On each end of a stepper motor's stator, 40,000 a year, this part beds the coils' end turns and, at the wired end, carries their terminals and a circuit board, at up to 130 °C. Measured from the stack's face and the shaft axis, eight 10 mm poles stand 45 degrees apart, with coils 28.25 to 34.75 mm out and 2.4 mm thick; slots between them reach 35 mm, and their 0.25 mm film liners stand 1 mm proud, notched at the back corners. Sixteen knurled pins, 1.2 x 7.5 mm, stand 35.2 mm along each pole and 10.4 mm to either side, each wrapped with 1.7 mm of wire; the 1.2 mm board above has 2.1 mm locating holes at 38 mm radius, at ±67.5 and ±157.5 degrees, and the surrounding room is 75 mm across flats, 13.75 mm high, round a 51 mm boss.

Hot wire under tension and soldered pins call for a stiff, flame-retardant plastic, so this is PA6-GF30 V0. It is moulded in a plain two-plate tool, parted at the face that lies on the stack.

Each coil end lies on a bed 1.6 mm high with R0.6 edges, which keeps the wire from bending over the steel. Walls 3.8 mm high hold it on both sides. Blocks in the slot corners have 1.1 mm holes, 3 mm deep, that grip the pins' knurls.

Under the blocks, tongues enter the slots by 3 mm with 0.1 mm of play. They centre the part and hold the liners against the yoke.

Four posts carry the board 5.8 mm above the stack, 0.3 mm clear of the wire wraps. The 1.8 mm pegs on them end 0.4 mm below the room's ceiling. They are taller than the pins, so they lead the board onto all sixteen.

CAD program (build123d, mm):

```python
"""End insulator. Lies on the stack at z = 0, round the liners' ends: a bed and two walls for each coil end, blocks for the pins, pegs for the board."""

from math import cos, radians, sin, tan
from build123d import *

DRAFT = 1
ROOM_DEPTH = 14
POLES = 8
POLE_W = 10
SHOE_BACK = 28  # from the axis to the back of a pole shoe
YOKE = 35  # from the axis to the yoke
LINER_T = 0.25
LINER_PLAY = 0.2  # round the liner's ends, in the insulator
BAR_T, BAR_R = 1.6, 0.6  # the bed of a coil's end
WALL_T, WALL_H, WALL_W = 1.7, 3.8, 18
BLOCK_X, BLOCK_Y = 33.5, 8.6  # a terminal block fills each corner, clear of the coils
TONGUE_L, TONGUE_LEAD, TONGUE_PLAY = 3, 0.3, 0.1  # under each block; it centres the insulator and holds the liner to the yoke
PIN_D = 1.2
PIN_X, PIN_Y = 35.2, 10.4
PIN_SEAT_D, PIN_SEAT_L = PIN_D - 0.1, 3  # takes the pin's knurl
POST_D, POST_H = 3, 5.8
PEG_D, PEG_R, PEG_END_PLAY = 1.8, 38, 0.4
PEG_ANGLES = (67.5, 157.5, -157.5, -67.5)
BOARD_T = 1.2
COVER_T = 0.25
HALF_SLOT = 180 / POLES
ON_FLOOR = (Align.CENTER, Align.CENTER, Align.MIN)


def slope(angle):
    return tan(radians(angle))


def polar(r, angle):
    return r * cos(radians(angle)), r * sin(radians(angle))


def octagon(across_flats, corner=0):
    with BuildSketch(mode=Mode.PRIVATE) as sketch:
        RegularPolygon(across_flats / 2, POLES, major_radius=False, rotation=HALF_SLOT)
        if corner:
            fillet(sketch.vertices(), corner)
    return sketch.sketch


def by_slot(x, y):
    """A point beside a pole, x along it and y across, as seen from the next slot when that lies on +x."""
    c, s = polar(1, HALF_SLOT)
    return x * c + y * s, y * c - x * s


def slot_corner(inner, outer, side):
    """A band in the back corner of the slot on +x, from inner to outer along the poles, and side from their middles."""
    ends = [by_slot(inner, side), by_slot(outer, side)]
    apex = [(x / cos(radians(HALF_SLOT)), 0) for x in (inner, outer)]
    with BuildSketch(mode=Mode.PRIVATE) as sketch:
        Polygon(apex[0], *ends, apex[1], *[(u, -v) for u, v in reversed(ends)], align=None)
    return sketch.sketch


PEGS = [polar(PEG_R, a) for a in PEG_ANGLES]
PINS = [(Rot(0, 0, 360 / POLES * k) * Pos(PIN_X, side * PIN_Y)).position for k in range(POLES) for side in (-1, 1)]
INSULATOR_RIM = YOKE + LINER_PLAY + WALL_T

inner_wall, outer_wall = SHOE_BACK - LINER_PLAY - WALL_T / 2, YOKE + LINER_PLAY
peg_l = ROOM_DEPTH - COVER_T - PEG_END_PLAY - POST_H - BOARD_T
with BuildPart() as frame:
    extrude(octagon(2 * INSULATOR_RIM, 2), WALL_H, taper=DRAFT)
    with BuildSketch(Plane.XY.offset(WALL_H)):
        add(octagon(2 * (outer_wall + WALL_H * slope(DRAFT))))
    extrude(amount=-WALL_H, taper=DRAFT, mode=Mode.SUBTRACT)
    with BuildSketch():
        with PolarLocations(inner_wall, POLES):
            Rectangle(WALL_T, WALL_W)
        with PolarLocations(0, POLES, HALF_SLOT):
            add(slot_corner(BLOCK_X, outer_wall + WALL_T / 2, BLOCK_Y))
    extrude(amount=WALL_H, taper=DRAFT)
    with BuildSketch(*[Plane.YZ.rotated((0, 0, 360 / POLES * k)).offset(inner_wall) for k in range(POLES)]) as bed:
        Rectangle(POLE_W - 2 * LINER_PLAY, BAR_T, align=(Align.CENTER, Align.MIN))
        fillet(bed.vertices().group_by(Axis.Y)[-1], BAR_R)
    extrude(amount=outer_wall + WALL_T / 2 - inner_wall)
    with BuildSketch():
        with PolarLocations(0, POLES, HALF_SLOT):
            add(slot_corner(BLOCK_X, YOKE - LINER_T - TONGUE_PLAY, BLOCK_Y))
    extrude(amount=TONGUE_L, dir=(0, 0, -1))
    chamfer(frame.edges().group_by(Axis.Z)[0], TONGUE_LEAD)
    with Locations((0, 0, WALL_H)):
        with Locations(*PINS):
            CounterSinkHole(PIN_SEAT_D / 2, PIN_SEAT_D / 2 + TONGUE_LEAD, PIN_SEAT_L, counter_sink_angle=90)
        with Locations(*PEGS):
            Cone(POST_D / 2, POST_D / 2 - (POST_H - WALL_H) * slope(DRAFT), POST_H - WALL_H, align=ON_FLOOR)
    with Locations(*PEGS):
        with Locations((0, 0, POST_H)):
            Cylinder(PEG_D / 2, BOARD_T, align=ON_FLOOR)
        with Locations((0, 0, POST_H + BOARD_T)):
            Cone(PEG_D / 2, PEG_D / 2 - peg_l * slope(2 * DRAFT), peg_l, align=ON_FLOOR)

result = frame.part
```
